We need the top of the coater's wheeled stand. It carries the vacuum chamber with guns, gate valve and turbo pump, about 100 kg.

Positions are from the frame's centre, x to the right and y to the rear. The frame measures 650 × 660 mm, with side rails 570 mm apart inside. The rails have 6.6 mm holes, open from below, at (±170, ±310) and (±305, ±170). The chamber's floor has M8 threads at (±120, −260) and (±120, −80).

These pass down from the chamber: a spindle housing of 84 mm at (0, −160), 12 mm terminals at (94, −198), (84, −172) and (−144, −274), and an earth stud, 11.6 mm over corners, at (130, −140). A 6.5 kg transformer hangs underneath by four M6 screws on a 150 mm square about (124, 60).

The upper face is wiped clean and should show no rail or transformer screws. 40 a year.

The top must carry 100 kg between rails 570 mm apart and let the chamber's underside through. I take one 12 mm plate of 6061, 700 mm square, so it overlaps the frame by 25 mm at the sides and 20 mm at front and rear.

With the load in the middle, the section through the large hole is 610 mm wide and sees 1,000 × 570 / 4 / (610 × 12² / 6) = 10 MPa, far below what 6061-T6 bears.

Twelve M6 threads for rails and transformer are cut from below, 10.5 mm deep. They leave 1.5 mm of metal, so none shows above. Their holes are milled flat at the bottom: the point of a 5 mm drill is 1.5 mm long and would reach the upper face. The chamber is held from below too, through four 9 mm holes.

A 90 mm hole clears the spindle housing by 3 mm all round. The 20 mm holes leave 4 mm round each terminal.

All holes are cut in one set-up on a router with a vacuum bed, underside up. The plate is then anodised, as it is often wiped.

Anodising insulates, and a 220 V transformer hangs from this plate, which people touch. Anodised all over, it has no sure path to earth. So before anodising, a 20 mm circle on the underside is masked round the 9 mm hole at (120, −80). A serrated washer, 15 mm across, lies on this bare metal under the screw's head and joins the plate to the earthed chamber.

CAD program (build123d, mm):

```python
"""Table."""

from build123d import *

PROFILE = 40
POST_WIDE = 80
FRAME_X = 325
FRAME_Y = 330
TABLE, TABLE_T = 700, 12
POST_X, POST_Y = FRAME_X - POST_WIDE / 2, FRAME_Y - PROFILE / 2
SIDE_RAIL_X = POST_X + PROFILE / 2
TABLE_SCREW_STEP = 170
CHAMBER_Y = -160
CHAMBER_SCREWS = [(x, y) for x in (-120, 120) for y in (-100, 80)]
TERMINALS = [(94, -38), (84, -12), (-144, -114)]
CHAMBER_EARTH = (130, 20)
TRANSFORMER_AT = (124, 60)
TRANSFORMER_HOLES = 150
CLEAR = {2: 2.4, 3: 3.4, 4: 4.5, 5: 5.5, 6: 6.6, 8: 9}
BOTH, MIDDLE, CUT = (-1, 1), [(0, 0)], Mode.SUBTRACT


def grid(x, y):
    return [(i * x, j * y) for i in BOTH for j in BOTH]


def about(centres, points):
    return [(x + u, y + v) for x, y in centres for u, v in points]


def rod(d, z0, z1, points=MIDDLE, on=Plane.XY, mode=Mode.ADD):
    with BuildSketch(on.offset(z0)) as sketch:
        with Locations(*points):
            Circle(d / 2)
    extrude(sketch.sketch, z1 - z0, dir=on.z_dir, mode=mode)


def bore(d, z0, z1, points=MIDDLE, on=Plane.XY):
    rod(d, z0, z1, points, on, CUT)


def pad(wide, high, z0, z1, points=MIDDLE, r=0, on=Plane.XY, mode=Mode.ADD):
    with BuildSketch(on.offset(z0)) as sketch:
        with Locations(*points):
            RectangleRounded(wide, high, r) if r else Rectangle(wide, high)
    extrude(sketch.sketch, z1 - z0, dir=on.z_dir, mode=mode)


TABLE_SCREWS = grid(TABLE_SCREW_STEP, POST_Y) + grid(SIDE_RAIL_X, TABLE_SCREW_STEP)
TRANSFORMER_SCREWS = grid(TRANSFORMER_HOLES / 2, TRANSFORMER_HOLES / 2)

with BuildPart() as part:
    pad(TABLE, TABLE, 0, TABLE_T, r=12)
    bore(6, 0, 10.5, TABLE_SCREWS + about([TRANSFORMER_AT], TRANSFORMER_SCREWS))
    under_chamber = Plane((0, CHAMBER_Y, 0))
    bore(90, 0, TABLE_T, on=under_chamber)
    bore(20, 0, TABLE_T, [*TERMINALS, CHAMBER_EARTH], under_chamber)
    # Round the hole at (120, -80) from the frame's centre, the underside is masked from anodising, for the earthing washer
    bore(CLEAR[8], 0, TABLE_T, CHAMBER_SCREWS, under_chamber)

result = part.part
```
